The open top of a microscope stand's steel column needs a closure that keeps dirt out and covers the edge. The tube is 36.9 mm outside and bored to 31.0 for 42 mm down from its end, with edges broken by 0.5; a sleeve with a 37.0 bore is lifted on and off over the closed end, so nothing may stand outside the tube, and at most 3 mm may stand above it. It is pushed in by hand, carries no load but must stay put when the sleeve brushes past, and is wiped with 70% ethanol; 1,000 a year.

A soft plug can be pushed in by hand and grip without a fastener, so this is one TPE moulding.

The top is a disc 36.8 across and 2 thick, just inside the tube's outline, with its edge rounded by 1 mm so that the sleeve rides over it. Below it a hollow skirt reaches 10 mm into the bore. A round ring on the skirt, 4 mm down, measures 31.6 across; in the 31.0 bore it is squeezed by 0.6 and does the gripping.

The skirt's wall runs from about 2.0 to 1.6 mm, close to the disc's 2, so the piece cools evenly. Both faces of the skirt have 1 degree of draft. The ring stands less than 0.4 mm proud of the skirt, and TPE is soft enough to be stripped out of the mould past it, so no slides are needed.

The part in OpenSCAD (millimetres):

```openscad
// Column cap.

$fn = 96;

COLUMN_D = 37;
COLUMN_PLAY = 0.1;
SEAT_D = 31;
CAP_T = 2;
CAP_SKIRT = 10;
CAP_WALL = 1.8;
CAP_RING = 1;
CAP_RING_AT = 4;
CAP_FIT = 0.6;

TAPER = 1;          // degrees, on both sides of the skirt
RIM_R = 1;          // fillet of the top rim
CEILING_R = 0.8;    // fillet inside, between skirt and ceiling
eps = 0.01;

// Points of an arc around c, from angle a0 to a1
function arc(c, r, a0, a1, n = 24) =
    [for (i = [0 : n]) let (a = a0 + (a1 - a0) * i / n)
        c + r * [cos(a), sin(a)]];

module plate_profile() {
    r = COLUMN_D / 2 - COLUMN_PLAY;
    polygon(concat(
        [[0, 0], [r, 0]],
        arc([r - RIM_R, CAP_T - RIM_R], RIM_R, 0, 90),
        [[0, CAP_T]]
    ));
}

module skirt_profile() {
    r = SEAT_D / 2;
    polygon([
        [0, 0],
        [0, -CAP_SKIRT],
        [r - CAP_SKIRT * tan(TAPER), -CAP_SKIRT],
        [r, 0]
    ]);
}

module ring_profile() {
    translate([(SEAT_D + CAP_FIT) / 2 - CAP_RING, -CAP_RING_AT])
        circle(CAP_RING);
}

// The hollow narrows towards the ceiling
module hollow_profile() {
    r = SEAT_D / 2 - CAP_WALL;
    r_top = r - CAP_SKIRT * tan(TAPER);
    r_arc = r_top + CEILING_R * tan(TAPER) - CEILING_R / cos(TAPER);
    polygon(concat(
        [[-eps, -CAP_SKIRT - eps], [r + eps * tan(TAPER), -CAP_SKIRT - eps]],
        arc([r_arc, -CEILING_R], CEILING_R, TAPER, 90),
        [[-eps, 0]]
    ));
}

rotate_extrude()
    difference() {
        union() {
            plate_profile();
            skirt_profile();
            ring_profile();
        }
        hollow_profile();
    }
```
